The handle of a cattle headgate sits low on the post and the lever that it works sits at the top. Design the rod between them.

With the gate open, take the handle's pin as datum. The lever's pin is 739.7 mm above it and 53.7 mm toward the post. Both pins are 24 mm in diameter. On each, the space between the neighbouring plate and the retaining washer is 14 mm, and the rod needs about 1 mm of play on both sides. Keep within 30 mm of the line between the pins.

The pull is up to 19 kN. When the gate is opened, the hand may push the rod lightly the other way. It stands in the open and gets dirty. 300 a year.

The pins are √(739.7² + 53.7²) = 741.6 mm apart and lie in one plane, so a flat strip will do. It is 12 mm S355 plate, laser cut in one piece and galvanised, with 1 mm of play on each side.

The shank is 20 mm wide: 19,000 / (20 × 12) = 79 MPa. As a strut it buckles only at about 11 kN, far above a hand's push.

The eyes have a radius of 24 mm. Beside the 24.6 mm holes that leaves 2 × 11.7 × 12 mm, or 68 MPa, so the eyes are no weaker than the shank. Radii of 30 mm blend eye into shank. The holes are drilled, since a laser-cut edge is too rough and tapered for a pivot.

The part in FreeCAD (millimetres):

```python
"""Pull rod."""

import math

import FreeCAD as App
import Part
from FreeCAD import Vector

MAIN = 90
MAIN_Y = 480
PIVOT_Y = MAIN_Y + MAIN / 2
CONTROL_Z = 1747
BRIDGE_AT = (120, 55)
HANDLE_Y, HANDLE_Z = 595, 1000
LEAF_T = 12
HEAD_ANGLE = 31
PULL_R = 121
PULL_W = 20
PULL_EYE_R = 24
PULL_FILLET = 30
PIN_HOLE = 24.6


def polar(radius, angle):
    return Vector(radius * math.cos(math.radians(angle)), radius * math.sin(math.radians(angle)), 0)


PULL_OPEN = Vector(HANDLE_Y - PIVOT_Y, HANDLE_Z - CONTROL_Z, 0) + polar(PULL_R, HEAD_ANGLE)
PULL_ROD = Vector(*BRIDGE_AT, 0) - PULL_OPEN

eyes = [Vector(0, 0, 0), Vector(0, PULL_ROD.Length, 0)]
rod = Part.makeBox(PULL_W, PULL_ROD.Length, LEAF_T, Vector(-PULL_W / 2, 0, 0))
rod = rod.multiFuse([Part.makeCylinder(PULL_EYE_R, LEAF_T, eye) for eye in eyes]).removeSplitter()
necks = [
    edge
    for edge in rod.Edges
    if edge.BoundBox.ZLength > LEAF_T / 2
    and abs(edge.CenterOfMass.x) < PULL_W
    and 1 < edge.CenterOfMass.y < PULL_ROD.Length - 1
]
rod = rod.makeFillet(PULL_FILLET, necks)
for eye in eyes:
    rod = rod.cut(Part.makeCylinder(PIN_HOLE / 2, LEAF_T, eye))

result = rod
Part.show(result)
```
